Inside a servo motor, the front ball bearing sits in a cast bracket and must be clamped from behind. Distances run back from the bearing's rear face, on the shaft axis.

- Bearing: 62 mm outside. Touch only its stationary outer ring, which is 52 mm inside.
- Bracket: its boss around the bearing ends 0.25 mm in front of the datum, and must not stop the clamping.
- Four M4 screws come through the bracket from the front, on a 70 mm circle, on the diagonals. Their tips end 4 mm behind the datum, and there is no room for nuts.
- A shaft collar of 39 mm turns inside.
- Fixed winding insulation stands outside, from 80 mm diameter.
- A plate on the rotor turns 5.5 mm behind the datum.
- Thrust on the bearing: 490 N to the rear.

20,000 a year are needed.

The space is a flat ring, so the part is one too: blanked from S355 plate, then drilled and tapped. Steel lets the threads lie in the plate itself, which does away with nuts.

It is 4 mm thick. That gives the M4 screws one diameter of thread, uses their full length and leaves 1.5 mm to the turning plate. The thrust is only about 123 N a screw.

The outside is 78 mm, which leaves 1 mm to the winding's insulation and 2 mm of metal beyond each thread. The 53 mm bore clears the collar by 7 mm all round and still laps the bearing's outer ring by 4.5 mm, less its chamfer. Both faces are plain: the boss ends 0.25 mm short of the bearing, so a flat plate meets the ring first and needs no step.

The model, in CadQuery:

```python
"""Bearing retainer."""

import math
import cadquery as cq


def polar(radius, degrees):
    return (radius * math.cos(math.radians(degrees)), radius * math.sin(math.radians(degrees)))


DIAGONALS = (45, 135, 225, 315)
RETAINER_D = 78
RETAINER_BORE = 53
RETAINER_T = 4
RETAINER_PCD = 70
RETAINER_HOLES = [polar(RETAINER_PCD / 2, a) for a in DIAGONALS]

result = (
    cq.Workplane("XY")
    .circle(RETAINER_D / 2)
    .circle(RETAINER_BORE / 2)
    .extrude(RETAINER_T)
    .pushPoints(RETAINER_HOLES)
    .circle(4 / 2)
    .cutThruAll()
)
```
